Users of a small router need to hold sheet work down on its slotted table. Design the strap that presses on the work.

- Sheet from 1.5 to 10 mm thick, with the strap lying level.
- Table slots: 7.5 mm wide, 30 mm apart, 13 mm deep, with lips 2.5 mm thick.
- Each strap comes with one M6x20 screw, one M6x25 screw and a 5 mm thick square nut that runs under the lips. One screw pulls the strap down into the nut; the other props up its tail on the table. The user may swap them.
- The pulling screw must neither touch the slot's floor nor leave the nut partly threaded.
- It is tightened to 1 N m, about 830 N of pull.
- The distance from slot to work varies by a centimetre or two.
- Handled daily by beginners.
- 6,000 a year.

The two screw lengths fix the thickness. For a strap t thick, the M6x20 suits work from 7 − t to 12.5 − t, and the M6x25 from 12 − t to 17.5 − t. With t = 6 mm that is 1 to 6.5 and 6 to 11.5 mm, so both cover the range with an overlap. A 5 mm strap would start at 2 mm; an 8 mm one would end at 9.5 mm.

The tail has an M6 thread 7 mm from the end for the prop screw. The pulling screw passes a 6.6 mm slot with 18 mm of adjustment, which sets the nose 11 to 29 mm from the table slot. With the strap square to the slots, only 20 to 29 mm can be used: any nearer, the prop stands more than 23 mm from the pulling screw and runs over the mouth of the next slot, where the tail can drop and free the work. For nearer work the strap must be turned aslant, by up to 45°, until the prop stands wholly on the land between two slots. The user's instructions must show this.

Bending is worst with the screw midway between prop and nose: 415 N × 21.5 mm on 9.4 x 6 mm of steel beside the slot, about 160 MPa. C45 carries that with margin, and its thread stands daily use. Bright flat bar, 16 x 6 mm, needs only sawing and one milling set-up. The nose is chamfered 3 mm on top, and zinc keeps off rust.

CAD program (CadQuery, mm):

```python
"""Strap clamp."""

import cadquery as cq

CLEARANCE = {2.5: 2.9, 3: 3.4, 4: 4.5, 5: 5.5, 6: 6.6}
STRAP_L = 50
STRAP_W = 16
STRAP_T = 6
STRAP_JACK = 7
STRAP_SLOT = (21, 39)
STRAP_NOSE = 3


def make_strap_clamp():
    return (
        cq.Workplane("XY", origin=(0, 0, -STRAP_T))
        .box(STRAP_L, STRAP_W, STRAP_T, centered=(False, True, False))
        .edges(">X and >Z")
        .chamfer(STRAP_NOSE)
        .faces(">Z")
        .workplane(origin=(0, 0, 0))
        .pushPoints([(STRAP_JACK, 0)])
        .hole(6)
        .pushPoints([(sum(STRAP_SLOT) / 2, 0)])
        .slot2D(STRAP_SLOT[1] - STRAP_SLOT[0] + CLEARANCE[6], CLEARANCE[6])
        .cutThruAll()
    )


result = make_strap_clamp()
```
